A rubber safety edge stops a driverless truck when its rear touches something. It needs a firm backing round the rear and both sides. x runs rearward from the skirt's front edge; heights are from the floor.

- Skirt: sides at ±400 mm, rear face at x 403, corners R60.
- The edge has a foot 25 mm high and stands 45 mm deep. It must reach at least 10 mm beyond the folded platform and guard arms, which end at x 535.
- The edge's 4 mm lead leaves at the middle of the rear, toward the skirt.
- Brackets hold the backing at ±123 and ±323 mm across the rear, at x 195 on each side, and at its ends near x 125. The end brackets need 3 mm beside the skirt.
- A scanner's head hangs down to height 64 at the rear. Keep 30 mm free below.
- 1,000 N from behind; 200 a year.

The backing is one U of rectangular steel tube, 40 × 25 × 2 mm, bent in plan. A single tube gives the rubber an unbroken face round both corners, which pieces welded at the corners wouldn't.

The 25 mm side stands upright and matches the edge's foot. It lies between 37 and 62 mm up, just under the scanner. The 40 mm side lies in the direction of the push: 1,000 N midway between the inner brackets gives 1,000 × 246/4 = 61.5 N m. The lead's hole is at that very place and leaves a section modulus of 1,875 mm³, so the tube sees 33 MPa.

The rear run's outer face is at x 505. With 45 mm of rubber it reaches 550, 15 mm past the folded arms. The side runs leave 3 mm to the skirt for the end brackets.

The bends have a centreline radius of 125 mm, about three times the tube's width, and clear the skirt's corners. An 8 mm hole through both walls at the rear's middle takes the lead and its grommet.

The part in FreeCAD (millimetres):

```python
"""Bumper bar."""

import math
import FreeCAD as App
import Part
from FreeCAD import Vector

SHEET = 3
HALF_W = 400
BUMPER, BUMPER_WALL, BUMPER_LOW, BUMPER_X, BUMPER_START, BUMPER_R = (40, 25), 2, 37, 485, 125, 125
BUMPER_Y = HALF_W + SHEET + BUMPER[0] / 2
X, Y, Z = Vector(1, 0, 0), Vector(0, 1, 0), Vector(0, 0, 1)


def oblong(w, h, r):
    """A rounded rectangle in the YZ plane, centred on the origin."""
    arcs = []
    for k, (sy, sz) in enumerate([(1, 1), (-1, 1), (-1, -1), (1, -1)]):
        centre = Vector(0, sy * (w / 2 - r), sz * (h / 2 - r))
        angles = [math.radians(90 * k + a) for a in (0, 45, 90)]
        arcs.append([centre + Vector(0, r * math.cos(a), r * math.sin(a)) for a in angles])
    edges = []
    for k, (start, middle, end) in enumerate(arcs):
        edges.append(Part.Arc(start, middle, end).toShape())
        edges.append(Part.LineSegment(end, arcs[(k + 1) % 4][0]).toShape())
    return Part.Wire(edges)


def box_tube(w, h, wall):
    return Part.makeFace([oblong(w, h, 1.5 * wall), oblong(w - 2 * wall, h - 2 * wall, 0.5 * wall)],
                         "Part::FaceMakerBullseye")


BUMPER_MID = BUMPER_LOW + BUMPER[1] / 2

# One side and its bend, mirrored, with the straight front between them
bend_centre = Vector(BUMPER_X - BUMPER_R, -BUMPER_Y + BUMPER_R, BUMPER_MID)
section = box_tube(*BUMPER, BUMPER_WALL).translated(Vector(BUMPER_START, -BUMPER_Y, BUMPER_MID))
run = X * (bend_centre.x - BUMPER_START)
side = section.extrude(run)
section = section.translated(run)
bend = section.revolve(bend_centre, Z, 90)
front = section.rotated(bend_centre, Z, 90).extrude(Y * (2 * (BUMPER_Y - BUMPER_R)))

bar = side.multiFuse([bend, front, bend.mirror(Vector(0, 0, 0), Y), side.mirror(Vector(0, 0, 0), Y)])
bar = bar.removeSplitter()
bar = bar.cut(Part.makeCylinder(8 / 2, 2 * BUMPER[0], Vector(BUMPER_X - BUMPER[0], 0, BUMPER_MID), X))

result = bar.removeSplitter()
Part.show(result)
```
